- Closes the opening under a robot's hollow cast arm, through which the foundry's core was removed. Nothing inside needs service.
- The opening is 76 x 80 mm. Round it lies a pocket of 100 x 104 mm, 2.4 mm deep, with 10 mm corners.
- From the opening's centre, four M3 threads in the pocket stand at ±42 mm along the arm and ±44 mm across.
- The arm's underside sweeps 8 mm above the robot's base, so nothing may hang below it.
- It carries no load but its own weight, at swing speeds up to 530°/s.
- Dusty sorting hall; the arm is painted white and the lid is seen from below.
- 400 a year.

A flat plate that lies flush is all this opening needs. It is laser-cut from 2.28 mm mild steel sheet, which leaves it 0.12 mm inside the 2.4 mm pocket, and is painted with the arm.

The outline is 98.8 x 102.8 mm, so 0.6 mm stays free all round for paint and for the pocket's tolerance. The 9.4 mm corners follow the pocket's.

The M3 screws are countersunk, with their heads 0.1 mm under the face. The countersink takes about 1.8 mm of the sheet and leaves 0.5 mm of straight hole below it; a 1.5 mm sheet would be cut right through. There is no gasket, since the hollow behind the lid holds no wiring.

The model, in OpenSCAD:

```openscad
// Arm lid, upside down: z = 0 lies on the pocket's floor, and the countersunk face on top looks down from the arm. The origin is on the opening's centre.

$fn = 96;
eps = 0.01;

CLEARANCE = 3.4;  // M3
SHEET = 2.28;
LID_L = 76;  // core opening underneath
LID_W = 80;
LID_LAP = 12;


function pairs(xs, y) = [for (x = xs, side = [1, -1]) [x, side * y]];

function corners(length, width) = pairs([-length / 2, length / 2], width / 2);


// Through holes for ISO 10642 screws, whose heads lie 0.1 under the face.
module countersunk(places, d, depth) {
    top = 1.12 * d + 0.1;
    hole = CLEARANCE / 2;
    for (place = places)
        translate(place)
            rotate_extrude()
                polygon([
                    [0, 1],
                    [0, -depth - eps],
                    [hole, -depth - eps],
                    [hole, hole - top],
                    [top + 1, 1]
                ]);
}


module pad(length, width, radius) {
    offset(r = radius)
        square([length - 2 * radius, width - 2 * radius], center = true);
}


// The outline of the pocket in which the lid lies flush.
module lid_plan(inset = 0) {
    pad(LID_L + 2 * (LID_LAP - inset), LID_W + 2 * (LID_LAP - inset), 10 - min(inset, 1));
}


ARM_LID_HOLES = corners(LID_L + LID_LAP - 4, LID_W + LID_LAP - 4);

difference() {
    linear_extrude(SHEET)
        lid_plan(0.6);
    translate([0, 0, SHEET])
        countersunk(ARM_LID_HOLES, 3, SHEET);
}
```
